Each of the robot's two columns is an open channel with cables inside, and one also houses a belt drive. Please close them with one cover that fits both. Datum: x outward from the column's inner face, y from its middle, z from the bench.

The channel runs from z 25 to 479. Its flanges, 140 apart outside, end at x 27.5; from there lips go on to x 33, with their outsides at y ±68.8. Four spacers end at x 36 with M4 threads, at y ±17, z 56 and 447. A cap, 37 x 140, lies on top at z 479. The belt drive reaches x 34, at the end of its motor's shaft. The column's foot is open too, and fingers must stay out. Technicians take the cover off for every greasing, and it gets wiped with solvent. 400 a year.

A cover that comes off often and is wiped with solvent should have no paint to chip, so it is brushed 304, 1 mm thick. Laser cutting and folding suit 400 a year without tools.

It is a shallow tray. The face lies on the spacers, so its outside is at x 37, flush with the cap, and its inside at x 36, 2 mm clear of the belt drive. Both long edges fold back over the column's lips with 0.2 mm to spare and stop 0.3 mm short of the flanges. The lips locate it while the four screws go in, and back the thin edges against knocks.

A third fold at the bottom reaches in to x 5 and closes the foot. The top ends 0.3 mm under the cap, so the cover comes straight off sideways. It is symmetrical about its upright middle line, so the same piece turns round to fit the other column. Cut edges are broken 0.2 mm.

The model, in OpenSCAD:

```openscad
// Column cover. Its bottom flange closes the column from below.

$fn = 96;

SKIN = 1;                               // brushed stainless covers
CLEARANCE_M4 = 4.5;
EDGE_BREAK = 0.2;                       // on the cut edges that a hand meets
BASE_Z = 25;
COLUMN_W = 37;
COLUMN_D = 140;
COLUMN_Z = [BASE_Z, 479];
COLUMN_WEB = 4;
COLUMN_FLANGE = 27.5;
COVER_POST_Y = 17;
COVER_POST_Z = [56, 447];

half = COLUMN_D / 2;
edge = COLUMN_FLANGE + 0.3;
low = COLUMN_Z[0];
top = COLUMN_Z[1];
relief = 2 * SKIN + 0.5;
bend_x = COLUMN_W - 2 * SKIN;           // where the bends have their centres
eps = 0.01;

// The middle of the sheet's thickness, which reaches the cut edges.
module core(width) {
    translate([SKIN + EDGE_BREAK, 0])
        square([SKIN - 2 * EDGE_BREAK, width]);
}

// Section across the sheet, one thickness away from the bend's axis.
module section(width) {
    hull() {
        core(width);
        translate([SKIN, EDGE_BREAK])
            square([SKIN, width - 2 * EDGE_BREAK]);
    }
}

// Flat sheet that runs from the bend towards -y, its far end broken too.
module leg(length, width) {
    rotate([90, 0, 0])
        hull() {
            linear_extrude(length - EDGE_BREAK) section(width);
            linear_extrude(length) core(width);
        }
}

// Sheet bent about z, inside radius one thickness, with legs towards -x and -y.
module bent(leg_x, leg_y, width) {
    rotate_extrude(angle = 90) section(width);
    leg(leg_y, width);
    rotate([0, 0, 90]) mirror([0, 1, 0]) leg(leg_x, width);
}

difference() {
    union() {
        // front and sides: two bends whose legs overlap in the middle
        for (side = [0, 1])
            mirror([0, side, 0])
                translate([bend_x, half - 2 * SKIN, low + relief])
                    bent(bend_x - edge, half - 2 * SKIN + 1, top - 0.3 - low - relief);

        // bottom flange
        translate([bend_x, -(half - 9), low + 2 * SKIN])
            rotate([-90, 0, 0])
                bent(bend_x - COLUMN_WEB - 1, 2 * relief - 2 * SKIN, 2 * (half - 9));
    }

    // screws into the cover posts
    for (y = [-COVER_POST_Y, COVER_POST_Y], z = COVER_POST_Z)
        translate([COLUMN_W - SKIN - eps, y, z])
            rotate([0, 90, 0])
                cylinder(d = CLEARANCE_M4, h = SKIN + 2 * eps);
}
```
